- A forefinger button in the top edge of a handheld toy remote.
- Datum: the shell's outer face at the middle of the button; depths go inward.
- Opening: 11.6 mm wide and 5.2 mm high in a 1.6 mm wall, cut into the front shell's edge and closed by the rear shell, so the button can be laid in before the shells close.
- Circuit board: its edge is 3.2 mm deep, and its top lies 1.4 mm below the button's middle.
- Side-pressed switch on the board: its plunger's tip is also 3.2 mm deep, 1.7 mm wide, and covers 0.2 to 1.0 mm above the board. It travels 0.2 mm and springs back.
- The button must not fall out, and must not hit the board's edge.
- Two per remote, 400,000 a year.

The switch springs back by itself, so this button can simply float between shell and switch. Its cap is 11 x 5 mm and stands 1.2 mm out of the shell; pressed fully, it still stands 0.9 mm out.

A flange, 12.6 x 6.2 mm and 0.6 mm thick, lies behind the wall and keeps the button in. The board's edge is as deep as the switch's tip, so a flat back would meet both together. A pip, 2 mm wide and 0.8 mm high, therefore reaches over the board to the plunger. It starts 0.1 mm away and moves 0.3 mm in all, and if the button is pressed straight, the flange then still clears the board's edge by 0.6 mm.

Pressed at one end, the button tips until the flange's other end meets the wall. The near end then goes in about 0.6 mm, to a depth of 2.9 mm, which leaves 0.3 mm to the board's edge even then. That is why the flange is so thin and the pip so high: a 0.9 mm flange with a 0.5 mm pip would go 3.2 mm deep and leave no clearance.

Two pockets from behind leave a face and outer walls of about 1.2 mm, which limits sink marks. The web behind the pip is 2.4 mm thick, twice the face, and may still leave a faint one in the middle of it. It is moulded in ABS, like most buttons that fingers rub, and parted through the flange.

CAD program (FreeCAD, mm):

```python
"""Shoulder key. The origin is the brief's datum; z points out of the shell, and y down toward the circuit board."""

import math
import FreeCAD as App
import Part
from FreeCAD import Vector

REMOTE_PARTING = 16
SHOULDER_SIZE = (11, 5)
SHOULDER_BACK = (1.7, 2.3)
SHOULDER_PIP = 0.8
RADIO_Z = 15.5
RADIO_T = 1.6


def span(x, y, z, r=0):
    """A rectangular wire between x and y limits, at height z."""
    if not r:
        corners = [(x[0], y[0]), (x[1], y[0]), (x[1], y[1]), (x[0], y[1]), (x[0], y[0])]
        return Part.makePolygon([Vector(u, v, z) for u, v in corners])
    centres = [(x[1] - r, y[0] + r, -90), (x[1] - r, y[1] - r, 0), (x[0] + r, y[1] - r, 90), (x[0] + r, y[0] + r, 180)]
    arcs = []
    for u, v, start in centres:
        angles = [math.radians(start + a) for a in (0, 45, 90)]
        arcs.append([Vector(u + r * math.cos(a), v + r * math.sin(a), z) for a in angles])
    edges = []
    for i, points in enumerate(arcs):
        edges.append(Part.LineSegment(arcs[i - 1][2], points[0]).toShape())
        edges.append(Part.Arc(*points).toShape())
    return Part.Wire(edges)


def pad(x, y, z, r=0, draft=0.6):
    """A drafted pad or pocket that has its full size at z[0] and narrows toward z[1]."""
    lean = abs(z[1] - z[0]) * math.tan(math.radians(draft))
    far = span((min(x) + lean, max(x) - lean), (min(y) + lean, max(y) - lean), z[1], max(r - lean, 0.1) if r else 0)
    return Part.makeLoft([span(sorted(x), sorted(y), z[0], r), far], True, True)


RADIO_TOP = RADIO_Z + RADIO_T
SHOULDER_Z = REMOTE_PARTING + SHOULDER_SIZE[1] / 2

w, h = (v / 2 for v in SHOULDER_SIZE)
back, foot = (-v for v in SHOULDER_BACK)

part = pad((-w, w), (-h, h), (back, 1.2), r=1.2, draft=1)
part = part.makeFillet(0.6, [e for e in part.Edges if e.CenterOfMass.z > 1.19])
flange = pad((-w - 0.8, w + 0.8), (-h - 0.6, h + 0.6), (back, foot), r=1, draft=0)
# The pip reaches over the board's edge to the switch, so the flange stays 0.3 clear of that edge at full stroke even if the key is pressed at one end.
pip = pad((-1, 1), (0, SHOULDER_Z - RADIO_TOP - 0.2), (foot, foot - SHOULDER_PIP), draft=10)
part = part.fuse(flange).fuse(pip).removeSplitter()
for side in (1, -1):
    part = part.cut(pad((side * 1.2, side * (w - 1.2)), (1.2 - h, h - 1.2), (foot, 0), r=0.5, draft=1))

result = part
Part.show(result)
```
